We need an insulating cover over a round controller board inside an aluminium wrist. It also anchors a cable. Datum: the board's upper face and centre, mm.

The board is Ø40 with M2 studs at radius 17.5 (30°, 150°, 270°). A metal shoulder lies 1.0 above it, with a Ø28.6 opening. Solder tails, live at 7.2 V and 6 A, need 2 mm of clear height within Ø25. Above 4.4 a coiled harness winds as the wrist turns.

The harness has three 1.2 mm leads side by side, 3.8 wide in all. They arrive along y at x = -9.7 and must be tied near y = -1 with a 1.8 x 0.8 cable tie. Their 12 mm wide plug then goes down to a socket at (0, -6) that opens toward +y.

1,500 a year, dry.

The tray keeps live solder away from aluminium and moving leads away from solder. I mould it in flame-retardant PC-ABS, because the full supply current runs beneath it.

A Ø40 brim, 1 mm thick, fills the gap between board and shoulder, and the studs clamp it through three 2.2 mm holes. Inside the opening a Ø28.2 cup rises to 3.6 mm, which stays 0.8 mm under the coil. Its 1.2 mm roof leaves 2.4 mm for the tails, and the mouth is bevelled for joints near the edge.

A 14.4 x 7.4 mm window on the socket's open side lets the plug drop through, shift 3 mm sideways and slide home. Two slots, 1.0 x 2.2 mm and 4.8 mm apart, take the tie round the leads and the roof, so the winding never tugs at the plug. The tie's head hangs under the roof, clear of the coil. It is 3.2 mm square and 2.2 mm high and leaves 0.2 mm over the board, and the strap beside it 1.6 mm, so there the tray misses the 2 mm for the tails. The board must be laid out for that before the tray is made: I ask its designer to keep a field of 6 x 4 mm (x by y) centred on (-9.7, -1.1) free of solder tails, and of parts on the upper face. The electrode socket on the board's underside, 6 x 10 mm round (-12, -4), reaches into that field, so I ask for a surface-mounted one, with nothing through the board there. The gate sits on a flat sunk 0.5 mm into the brim, so that its stub doesn't stand out past the board.

The model, in CadQuery:

```python
"""Harness tray. Its brim lies between the controller and the metal shoulder. Its roof covers the solder tails, and the end of the harness's coil is tied to it. The board's upper face is at z = 12."""

import cadquery as cq

PLAY = 0.1  # round the tie's strap: once at each face, twice at each edge
LEAD_IN = 0.3  # chamfer on the cup's top edge
GATE_FLAT = 0.5  # a gate on a rim is sunk this far
M2_CLEAR = 2.2
BAY_Z = 13
CONTROLLER_D = 40
CONTROLLER_HOLE_R = 17.5
TRAY_T, TRAY_D, TRAY_TOP, TRAY_ROOF = 1, 28.2, 15.6, 1.2  # the insulator over the controller
TRAY_WINDOW = (-10.4, 4, 1.2, 8.6)  # x and y, from and to: passes the harness's plug
LEAD_D, LEAD_PITCH, LOOP_R = 1.2, 1.3, 9.7  # the harness's three leads, side by side in their coil
TIE_Y, TIE_W, TIE_T = -1.1, 1.8, 0.8  # the tie's head hangs under the roof, over a field of 6 x 4 that the board must keep free of solder tails and parts


def turned(*points):
    """A profile (diameter, z), revolved about z."""
    return cq.Workplane("XZ").polyline([(d / 2, z) for d, z in points]).close().revolve(360, (0, 0, 0), (0, 1, 0))


CONTROLLER_Z = BAY_Z - TRAY_T
TIE_SPAN = 2 * LEAD_PITCH + LEAD_D


def tray_room():
    """Its mouth is bevelled to clear the solder of the battery's socket."""
    bore = TRAY_D - 2 * TRAY_T
    return turned((0, CONTROLLER_Z), (bore + 1, CONTROLLER_Z), (bore, CONTROLLER_Z + 0.5), (bore - 0.2, TRAY_TOP - TRAY_ROOF), (0, TRAY_TOP - TRAY_ROOF))


tray = turned(
    (0, CONTROLLER_Z),
    (CONTROLLER_D, CONTROLLER_Z),
    (CONTROLLER_D, BAY_Z),
    (TRAY_D + 0.1, BAY_Z),
    (TRAY_D, TRAY_TOP - LEAD_IN),
    (TRAY_D - 2 * LEAD_IN, TRAY_TOP),
    (0, TRAY_TOP),
).cut(tray_room())

gate = cq.Workplane("XY", origin=(CONTROLLER_D / 2 - GATE_FLAT, 0, CONTROLLER_Z)).box(10, 20, TRAY_T, centered=(False, True, False))

x0, x1, y0, y1 = TRAY_WINDOW
window = (
    cq.Workplane("XY", origin=(0, 0, TRAY_TOP))
    .moveTo((x0 + x1) / 2, (y0 + y1) / 2)
    .rect(x1 - x0, y1 - y0)
    .extrude(-TRAY_ROOF)
    .edges("|Z")
    .fillet(2)
)

tie_slots = (
    cq.Workplane("XY", origin=(0, 0, TRAY_TOP))
    .pushPoints([(-LOOP_R + side * (TIE_SPAN / 2 + TIE_T / 2 + PLAY), TIE_Y) for side in (1, -1)])
    .rect(TIE_T + 2 * PLAY, TIE_W + 4 * PLAY)
    .extrude(-TRAY_ROOF)
)

screw_holes = (
    cq.Workplane("XY", origin=(0, 0, CONTROLLER_Z))
    .polarArray(CONTROLLER_HOLE_R, 30, 360, 3)
    .circle(M2_CLEAR / 2)
    .extrude(TRAY_T)
)

result = tray.cut(gate).cut(window).cut(tie_slots).cut(screw_holes)
```
